A battery pack of 308 × 215 × 80 mm and 6.3 kg hangs under the floor plate of an indoor robot, and this piece carries it; 20 are needed a year. Measured from the pack's centre, with x across and y along its length, the plate has M5 threads in its underside at x = ±126 and y = −135, −30 and 135, and a hold-down strap over the pack is fixed by one M4 screw on each side at y = −90, 12 mm below the plate. The pack's plug leaves its −y end 35 to 60 mm above the pack's base, and nothing may hang more than 110 mm below the plate.

The pack has to be lifted in from below together with its holder, so the tray is an open trough with a flange along each side for the six screws. It is laser-cut from 2 mm DC01 and bent. With the tray's own 2.3 kg the load is 85 N in all, each screw carries about 14 N, and the sheet is lightly loaded.

The trough is 220 mm wide inside, which leaves 2.5 mm on each side of the pack. It is 105 mm deep over all, within the 110 allowed. Above the pack 23 mm stay free for the strap and its screws.

The ends are not closed. A lip 160 mm wide stops the pack from sliding, with 1 mm of play at each end. It rises only 19 mm above the tray's floor, so the plug, which starts at 35 mm, passes freely over it. Flange holes of 6 mm give the M5 screws some room to find their threads.

The model, in FreeCAD:

```python
"""Battery tray. x and y start at the pack's centre, z at the ground; the plate's underside lies at z = 155."""

import FreeCAD as App
import Part
from FreeCAD import Vector
import math


class CHASSIS:
    z = 155


class BATTERY:
    l, h = 308, 80


class TRAY:
    w, flange, t, lip = 224, 24, 2, 20
    screw_y = (-135, -30, 135)
    strap_y = -90


GROUND_GAP = 50
XZ = App.Rotation(Vector(1, 0, 0), 90)
YZ = App.Rotation(Vector(1, 1, 1), 120)
CLEARANCE = {2.5: 2.9, 3: 3.4, 4: 4.5, 5: 5.5, 6: 6.6, 8: 9, 10: 11}


def outline(points):
    """A polygon with square corners; a corner's second item is its radius."""
    corners = []
    for i, (p, radius) in enumerate(points):
        if radius:
            back = (points[i - 1][0] - p).normalize() * radius
            ahead = (points[(i + 1) % len(points)][0] - p).normalize() * radius
            corners.append((p + back, p + (back + ahead) * (1 - math.sqrt(0.5)), p + ahead))
        else:
            corners.append((p,))
    edges = []
    for corner, following in zip(corners, corners[1:] + corners[:1]):
        if len(corner) == 3:
            edges.append(Part.Arc(*corner).toShape())
        edges.append(Part.makeLine(corner[-1], following[0]))
    return Part.Face(Part.Wire(edges))


def prism(points, low, high, plane):
    face = outline(points)
    face.translate(Vector(0, 0, low))
    solid = face.extrude(Vector(0, 0, high - low))
    return solid.transformed(App.Placement(Vector(), plane).toMatrix())


def drill(shape, places, d, depth, direction):
    """Holes that go from their places along the direction."""
    return shape.cut([Part.makeCylinder(d / 2, depth, place, direction) for place in places])


def folded(points, t):
    """The section of a bent sheet along this middle line, with square bends of inner radius t."""
    line, left, right = [Vector(u, v, 0) for u, v in points], [], []
    ways = [(b - a).normalize() for a, b in zip(line, line[1:])]
    for p, a, b in zip(line, ways[:1] + ways, ways + ways[-1:]):
        turn = round(a.cross(b).z)
        out = Vector(-a.y - b.y, a.x + b.x, 0) * (t / 2 if turn else t / 4)
        left.append((p + out, t * (3 - turn) / 2 if turn else 0))
        right.append((p - out, t * (3 + turn) / 2 if turn else 0))
    return left + right[::-1]


TRAY_SCREWS = [Vector(sx * (TRAY.w / 2 + 14), y, CHASSIS.z - TRAY.t) for sx in (-1, 1) for y in TRAY.screw_y]
STRAP_Z = GROUND_GAP + TRAY.t + BATTERY.h
# One bore across the tray makes the hole in both walls
STRAP_SCREWS = [Vector(-TRAY.w / 2, TRAY.strap_y, STRAP_Z + 11)]

t, x, low, top = TRAY.t, (TRAY.w - TRAY.t) / 2, GROUND_GAP + TRAY.t / 2, CHASSIS.z - TRAY.t / 2
out, end, side = TRAY.w / 2 + TRAY.flange, BATTERY.l / 2 + t, BATTERY.l / 2 - 6
tray = prism(folded([(-out, top), (-x, top), (-x, low), (x, low), (x, top), (out, top)], t), -side, side, XZ)
ends = prism(folded([(-end, low + TRAY.lip), (-end, low), (end, low), (end, low + TRAY.lip)], t), -80, 80, YZ)
tray = tray.fuse(ends).removeSplitter()
tray = drill(tray, TRAY_SCREWS, 6, t, Vector(0, 0, 1))
tray = drill(tray, STRAP_SCREWS, CLEARANCE[4], TRAY.w, Vector(1, 0, 0))

result = tray
Part.show(result)
```
